Two status LEDs sit behind a module housing on a network card, and their light must show at the bracket in front of it. One part per port does this; 40,000 a year.

Positions in mm from the middle of the housing's mouth on the board's face, x inward, z up:
- LEDs on the board at x 51.9, y ±5, facing up; gap to the part under 1.
- Bracket holes of 2.2 at y ±3, z 12.2; outer face x 2.8, inner face x 3.66. The bracket slides on last.
- Housing roof at z 9.7, rear end x 48.8.
- Two upright sprung tabs on the roof, 0.25 thick, at x 14.8 and 38.8: neck 1.7 wide, head 2.7 wide from z 11.68 to 12.58. Each gives 0.3 towards the other tab.
- Free room up to z 14.47 and back to x 54.7.
- Fitted from above by finger, in air up to 55 °C.

Light has to climb from the board, turn and run forward over the roof, so I mould a clear bar for each LED in polycarbonate and join the two as one piece.

The arms are 2.1 mm high and spread from 6 mm apart at the bracket to 10 mm at the feet. Elbows of 3 mm inside and 7 mm outside radius turn the light. Each foot is 3.2 mm long, centred over its LED, 1.3 mm above the board. A rest of 2 x 4 mm between the feet stands on the board, so finger pressure cannot push them onto the LEDs.

Round noses of 1.7 mm leave 0.25 mm all round in the bracket's holes and end 0.1 mm inside its outer face. Their tips are chamfered to help the bracket on.

At each tab a boss stands on the roof. Its two ramped barbs push the tab 0.3 mm aside, then sit under the head's shoulders with 0.05 mm of play. The arms' sides have 0.6 degrees of draft.

CAD program (FreeCAD, mm):

```python
"""Light pipe."""

from math import radians, tan
import FreeCAD as App
import Part
from FreeCAD import Vector

CAGE_L, CAGE_W, CAGE_H = 48.8, 14, 8.95
CAGE_T = 0.25
CROSS_R = 0.75
FLOOR_TOP = 0.5
ROOF_Z = FLOOR_TOP + CAGE_H + CAGE_T / 2
ROOF_TOP = ROOF_Z + CAGE_T / 2
TABS = [(14.8, 1), (38.8, -1)]  # x of each upright roof tab, and the side on which it was cut out
TAB_W = 2.7
TAB_H = 3
NECK_W, HEAD_H = 1.7, 0.9  # the neck is a spring, and the head's shoulders catch the light pipe
PIPE_W, PIPE_Z, PIPE_DRAFT = 2.1, 12.2, 0.6
PIPE_LOW, PIPE_TOP = PIPE_Z - PIPE_W / 2, PIPE_Z + PIPE_W / 2
NOSE_D, NOSE_X, NOSE_Y = 1.7, 2.9, 3  # the noses end just inside the bracket's seating face
ARM_X0, ARM_X1, LED_Y = 9, 44, 5
PIPE_FOOT_X, PIPE_FOOT_Z, PIPE_WEB = (50.3, 53.5), 1.3, 2
LED_X = sum(PIPE_FOOT_X) / 2
ELBOW_R, ELBOW_LEAN = (3, 7), (0.55, 0.2)  # inside and outside; the lean is the mould's draft
REST = (2, 4)  # stands on the board and keeps the feet off the LEDs
BOSS, BOSS_BACK = (3, 5), 1.9  # the boss begins this far before its tab
BARB, BARB_RAMP, TAB_PLAY = 0.3, 1, 0.1  # two ramps bend the tab aside, and it springs back over them
LEDGE_Z = ROOF_Z + TAB_H - HEAD_H - TAB_PLAY / 2
EJECTOR_X, EJECTOR_D = (12.4, 19, 36.4, 43), 1.5


def block(x, y, z):
    """A box between two values on each axis."""
    return Part.makeBox(*(abs(b - a) for a, b in (x, y, z)), Vector(min(x), min(y), min(z)))


def about(middle, width):
    return middle - width / 2, middle + width / 2


def arm_y(x):
    return NOSE_Y + (LED_Y - NOSE_Y) * (x - ARM_X0) / (ARM_X1 - ARM_X0)


def prism(points, y0, y1):
    """An outline of (x, z) points, extruded from y0 to y1."""
    outline = Part.makePolygon([Vector(x, y0, z) for x, z in points + points[:1]])
    return Part.Face(outline).extrude(Vector(0, y1 - y0, 0))


PIPE_SIDE = [(ARM_X0, PIPE_LOW), (PIPE_FOOT_X[0] - ELBOW_LEAN[0], PIPE_LOW, ELBOW_R[0]), (PIPE_FOOT_X[0], PIPE_FOOT_Z),
             (PIPE_FOOT_X[1], PIPE_FOOT_Z), (PIPE_FOOT_X[1] - ELBOW_LEAN[1], PIPE_TOP, ELBOW_R[1]), (ARM_X0, PIPE_TOP)]

# two arms that spread toward the LEDs
path = [(ARM_X0 - 1, arm_y(ARM_X0 - 1)), (ARM_X1, LED_Y), (PIPE_FOOT_X[1] + 1, LED_Y)]
section = []
for z, sides in ((PIPE_FOOT_Z, (-1, 1)), (PIPE_TOP + 1, (1, -1))):
    half = PIPE_W / 2 + (PIPE_Z - z) * tan(radians(PIPE_DRAFT))
    section += [(side * half, z) for side in sides]
legs = []
for (x0, y0), (x1, y1) in zip(path, path[1:]):
    outline = Part.makePolygon([Vector(x0, y0 + y, z) for y, z in section + section[:1]])
    legs.append(Part.Face(outline).extrude(Vector(x1 - x0, y1 - y0, 0)))
arm = legs[0].fuse(legs[1]).removeSplitter()
pipe = arm.multiFuse([
    arm.mirror(Vector(0, 0, 0), Vector(0, 1, 0)),
    block((CAGE_L, PIPE_FOOT_X[1]), (-LED_Y, LED_Y), (PIPE_FOOT_Z, PIPE_FOOT_Z + PIPE_WEB)),  # web between the feet
]).removeSplitter()

# along the roof, and down behind the cage
side_view = prism([c[:2] for c in PIPE_SIDE], -CAGE_W, CAGE_W)
for x, z, r in (c for c in PIPE_SIDE if len(c) == 3):
    corner = Vector(x, 0, z)
    edge = min(side_view.Edges, key=lambda e: (e.CenterOfMass - corner).Length)
    side_view = side_view.makeFillet(r, [edge])
pipe = pipe.common(side_view)
pipe = pipe.fuse(block(about(LED_X, REST[0]), about(0, REST[1]), (0, PIPE_FOOT_Z)))

# round noses that show in the bracket
noses = []
for y in (-NOSE_Y, NOSE_Y):
    nose = Part.makeCylinder(NOSE_D / 2, ARM_X0 - NOSE_X, Vector(NOSE_X, y, PIPE_Z), Vector(1, 0, 0))
    noses.append(nose.makeChamfer(0.3, [e for e in nose.Edges if e.CenterOfMass.x < NOSE_X + 0.01]))
pipe = pipe.multiFuse(noses).removeSplitter()

for x, side in TABS:  # cross bars, with a notched boss that stands on the roof
    back, face, end = (x + side * u for u in (-BOSS_BACK, -CAGE_T / 2, BOSS[0] - BOSS_BACK))
    pipe = pipe.fuse(block((back, end), about(0, 2 * arm_y(x)), (PIPE_LOW, PIPE_TOP))).removeSplitter()
    corners = []
    for edge in pipe.Edges:
        middle = edge.CenterOfMass
        if abs(middle.z - PIPE_Z) < 0.1 and min(abs(middle.x - u) for u in (back, end)) < 0.01:
            corners.append(edge)
    pipe = pipe.makeFillet(0.6, corners)
    pipe = pipe.fuse(block((back, end), about(0, BOSS[1]), (ROOF_TOP, PIPE_LOW))).removeSplitter()
    pipe = pipe.cut(block((face - side * CROSS_R, end), about(0, NECK_W + 2 * TAB_PLAY), (ROOF_TOP, PIPE_TOP)))
    # room for the head, with a barb under each shoulder
    head_room = prism(
        [(face, ROOF_TOP), (face, PIPE_LOW - BARB_RAMP), (face + side * BARB, PIPE_LOW),
         (face + side * BARB, LEDGE_Z), (face, LEDGE_Z), (face, PIPE_TOP), (end, PIPE_TOP), (end, ROOF_TOP)],
        *about(0, TAB_W + 2 * TAB_PLAY)
    )
    pipe = pipe.cut(head_room).removeSplitter()

ejectors = [
    Part.makeCylinder(EJECTOR_D / 2, 0.1, Vector(x, side * arm_y(x), PIPE_TOP - 0.1))
    for x in EJECTOR_X for side in (-1, 1)
]
pipe = pipe.cut(ejectors).removeSplitter()

result = pipe
Part.show(result)
```
